A household cleaning robot has a brush roller that its owner takes out to clear hair. Its free end needs a bearing holder that stays on the roller and drops into the housing with it.

Measure from the roller's axis and the holder's inner face. The bearing is a shielded 683ZZ (3 x 7 x 3 mm) on the roller's 3 mm pin, which ends 3.7 mm outward of the inner face. The housing offers a slot, open downward, in a 2 mm wall that stands 2 to 4 mm outward of that face: it ends in a half round of 7.1 mm radius about the axis and widens toward the opening. When the guard is on, a pad supports the holder 7.05 mm below the axis, and a finger stands 5.5 mm outward of the inner face.

The holder mustn't turn. A jam can load it with 8 N; normal speed is 1,260 rpm. Hair and grit are everywhere. We build 200,000 robots a year.

The slot suggests the shape: a half round of 7 mm radius on top, which centres itself, and a square foot below. The flat foot stands on the guard's pad 0.05 mm away, so the holder can neither turn nor drop.

It is moulded in acetal, which slides out of a gritty slot without sticking. The bearing's pocket is 6.95 mm across, a light press fit, so the bearing stays in when the roller is pulled out. The pocket is 3.5 mm deep and sets the bearing 0.5 mm below the face. Behind it a 5.6 mm recess keeps the inner ring and the pin's end clear of the plastic.

The outer end is closed by 1.4 mm, so hair can't reach the bearing from there. At 5.4 mm long the cap just clears the guard's finger, which stops it moving outward.

The model, in build123d:

```python
"""Roller end cap. Holds the idler bearing 683ZZ, and sits in the housing's saddle."""

import math
from build123d import *

DRAFT = 1
RIB_DRAFT = 0.6
TIGHT = 0.05
END_CAP_W = 14
END_CAP_L = 5.4


def polar(r, angle, at=(0, 0)):
    return (at[0] + r * math.cos(math.radians(angle)), at[1] + r * math.sin(math.radians(angle)))


def disc(d, at=(0, 0)):
    return Pos(*at) * Face(Wire.make_circle(d / 2))


def arc(r, a0, a1, at=(0, 0)):
    return Edge.make_three_point_arc(*[(*polar(r, a, at), 0) for a in (a0, (a0 + a1) / 2, a1)])


def closed(edges):
    """The face inside edges that are joined end to start by straight lines."""
    links = [Edge.make_line(a @ 1, b @ 0) for a, b in zip(edges, [*edges[1:], edges[0]]) if (a @ 1 - b @ 0).length > 1e-6]
    face = Face(Wire([*edges, *links]))
    return face if face.normal_at().Z > 0 else -face


def prism(sketch, z0, z1, draft=None, on=Plane.XY):
    """Extrudes a sketch from z0 to z1, narrowing toward z1. Walls to 3 mm go without draft."""
    draft = DRAFT * (abs(z1 - z0) > 3) if draft is None else draft
    solids = []
    for face in [f for s in (sketch if isinstance(sketch, list) else [sketch]) for f in s.faces()]:
        solid = Solid.extrude(Pos(0, 0, z0) * face, (0, 0, z1 - z0))
        if draft:
            sides = [f for f in solid.faces() if abs(f.normal_at().Z) < 0.5]
            solid = solid.draft(sides, Plane((0, 0, z0), z_dir=(0, 0, z1 - z0)), draft)
        solids.append(on.location * solid)
    return solids


def pad(sketch, z0, z1, draft=None, on=Plane.XY):
    add(prism(sketch, z0, z1, draft, on))


def pocket(sketch, z0, z1, draft=None, on=Plane.XY):
    add(prism(sketch, z0, z1, draft, on), mode=Mode.SUBTRACT)


half = END_CAP_W / 2
with BuildPart() as cap:
    pad(closed([arc(half, 0, 180), Edge.make_line((-half, -half, 0), (half, -half, 0))]), 0, END_CAP_L, RIB_DRAFT)
    pocket(disc(7 - TIGHT), 0, 3.5, 0)
    pocket(disc(5.6), 3.5, END_CAP_L - 1.4)

result = cap.part
```
